- Carry the flight electronics in a drone's front room, above its power board, and tie together the tops of the posts it stands on.
- Datum: the body's centre; the nose points to -y.
- Six posts with M4 threads: (±48, -313.3), (±119, -270.7), (±70, -212.5).
- Modules, about 250 g in all: flight controller 68 x 44 at (0, -312); signal hub 30 x 60 at (0, -254); power module 36 x 48 at (87, -246); radio 32 x 46 at (-87, -246); satellite receiver 34 x 48 at (-87, -312). They are stuck on with foam tape.
- Leads come up from below on both sides of the hub.
- Behind, the canopy's wall runs from (0, -209) to (100, -193).
- Propellers shake the body at up to 147 Hz.
- 2,000 a year.

The flight controller's sensors need a floor that doesn't resonate with the propellers, and the posts need a brace. A flat aluminium plate does both. At 2,000 a year laser cutting needs no tool, and 5052 resists corrosion without a coating.

I make it 3 mm thick and screw it at all six posts, which keeps the free spans short. I estimate its first resonance above 300 Hz, twice the highest propeller frequency; a shake test should confirm it.

The outline is 252 mm wide at most and holds all five modules side by side, so each can be peeled off alone. Its rear edge steps forward in the middle, to y -216, and so keeps about 7 mm from the canopy's wall.

Two 26 mm holes at (±40, -258) bring the leads up right beside the hub. Screw holes are 4.5 mm, for M4 with some play. Corners are rounded by 4 mm and edges tumbled, so they don't cut the leads.

CAD program (CadQuery, mm):

```python
"""Avionics deck."""

import cadquery as cq

DECK_POSTS = [(48, -313.3), (119, -270.7), (70, -212.5)]
SHELF_T = 3


def both(half):
    """The right half of a plan, completed by its mirror image."""
    return half + [(-x, y) for x, y in half[::-1] if x]


DECK_WAY = (40, -258, 26)  # the leads come up through two holes beside the hub
DECK_PLAN = [(106, -338), (126, -282), (126, -260), (120, -207), (60, -207), (30, -216)]
PLATE_R = 4

plate = (
    cq.Workplane("XY")
    .polyline(both(DECK_PLAN))
    .close()
    .extrude(SHELF_T)
    .edges("|Z")
    .fillet(PLATE_R)
    .faces(">Z")
    .workplane(origin=(0, 0, 0))
    .pushPoints(both([DECK_WAY[:2]]))
    .hole(DECK_WAY[2])
    .pushPoints(both(DECK_POSTS))
    .hole(2 * 2.25)
)

result = plate
```
